The middle of an aircraft's lift boom needs a covering for its lower half, two per aircraft and twenty a year. Lengths run aft from the front joint: the rear joint is at 1838 mm, and formers that carry the covering stand at both joints and near 324 and 1514 mm. The boom is 132 mm wide and 176 mm high outside. It is lowered, with this part already on it, over two pairs of wing posts centred at 746 and 1101 mm; each pair is 136 mm long and 60.3 mm wide overall. At 134 and 1704 mm a motor inverter 200 mm long lies on each side of the central beam and must be cooled by outside air. The inverters' bolts, 8 and 25 mm above the boom's axis, must stay within reach when the upper covering is off.

Lowering the boom over its posts decides the openings. Two windows, 66.8 × 148 mm, clear the posts by about 3 mm at each side and 6 mm at each end, so the part can be bonded on before the boom meets the wing.

I thermoform it in ABS with a 1.8 mm wall, as an open half-shell of constant section. The sides lean 2° so that it leaves the tool. Its rim lies on the boom's axis, below the inverters' bolts, so a spanner reaches them once the upper half is off.

Under each pair of inverters are three slots, 14 × 120 mm, about 4900 mm² together. They face down. Whether they pass enough air in a long hover has to be tested.

The router cuts windows and slots after forming. Each end stops 0.08 mm short of its joint.

CAD program (FreeCAD, mm):

```python
"""Boom belly, drawn upside down: z is the depth below the boom's axis. y runs aft, and the front joint is at y = -594."""

import math

import FreeCAD as App
import Part
from FreeCAD import Vector

SEAM = 0.08  # each of two butted skins stops this short of their joint
DRAFT = math.tan(math.radians(2))
BOOM_WALL = 1.8
BOOM_ROW = (66, 88, 3.5)  # half width, height and fullness, constant over this length
BOOM_JOINTS = (-594, 1244)
BEAM = (50.8, 101.6, 1.9)
POST_Y = (152, 507)
POST_L = 136
INVERTER_Y = (-460, 1110)


def around(x, y, wide, high, radius):
    """A upright cutter with rounded corners, centred on x, y."""
    box = Part.makeBox(wide, high, 120, Vector(x - wide / 2, y - high / 2, -10))
    return box.makeFillet(radius, [e for e in box.Edges if e.BoundBox.ZLength > 1])


def rim(turn):
    """A point of the boom's outline, from one side (-90 degrees) over the belly to the other (90), with draft."""
    wide, high, power = BOOM_ROW
    sine, cosine = math.sin(math.radians(turn)), abs(math.cos(math.radians(turn)))
    reach = (cosine**power + abs(sine) ** power) ** (-1 / power)
    z, rise = (high + 2) * reach * cosine - 2, reach * sine
    return Vector((wide - DRAFT * z) * rise, 0, z)


def spline(points, first, last):
    """A cubic curve through points at even parameters, with these end derivatives."""
    n = len(points) - 1
    slopes = [first] + [Vector() for _ in range(n - 1)] + [last]
    for _ in range(40):
        for i in range(1, n):
            slopes[i] = ((points[i + 1] - points[i - 1]) * 3 - slopes[i - 1] - slopes[i + 1]) * 0.25
    poles = [points[0], points[0] + first * (1 / 3)]
    poles += [points[i] * 2 - points[i + 1] + (slopes[i] * 2 + slopes[i + 1]) * (1 / 3) for i in range(1, n)]
    poles += [points[n] - last * (1 / 3), points[n]]
    curve = Part.BSplineCurve()
    curve.buildFromPolesMultsKnots(poles, [4] + [1] * (n - 1) + [4], [float(i) for i in range(n + 1)], False, 3)
    return curve


def boom(inset=0):
    """The lower half of the boom, that far inside its skin. It runs 20 past both joints and a little past the axis."""
    points = []
    for turn in range(-90, 91, 15):
        round_it = rim(min(turn + 0.5, 90)) - rim(max(turn - 0.5, -90))
        normal = Vector(-round_it.z, 0, round_it.x).normalize()
        points.append(rim(turn) - normal * inset)
    first = Vector(DRAFT, 0, 1) * (points[1] - points[0]).Length
    last = Vector(DRAFT, 0, -1) * (points[-1] - points[-2]).Length
    outline = Part.Wire([spline(points, first, last).toShape(), Part.LineSegment(points[-1], points[0]).toShape()])
    ends = [outline.translated(Vector(0, y, 0)) for y in (BOOM_JOINTS[0] - 20, BOOM_JOINTS[1] + 20)]
    return Part.makeLoft(ends, True, True)


def belly_windows():
    """The vents cool the inverters."""
    windows = [around(0, y, BEAM[0] + 16, POST_L + 12, 7) for y in POST_Y]
    vents = [around(x, y, 14, 120, 6.9) for y in INVERTER_Y for x in (-26, 0, 26)]
    return windows + vents


y0, y1 = BOOM_JOINTS[0] + SEAM, BOOM_JOINTS[1] - SEAM
part = boom().common(Part.makeBox(400, y1 - y0, 200, Vector(-200, y0, SEAM)))
part = part.cut(boom(BOOM_WALL))
for window in belly_windows():
    part = part.cut(window)

result = part
Part.show(result)
```
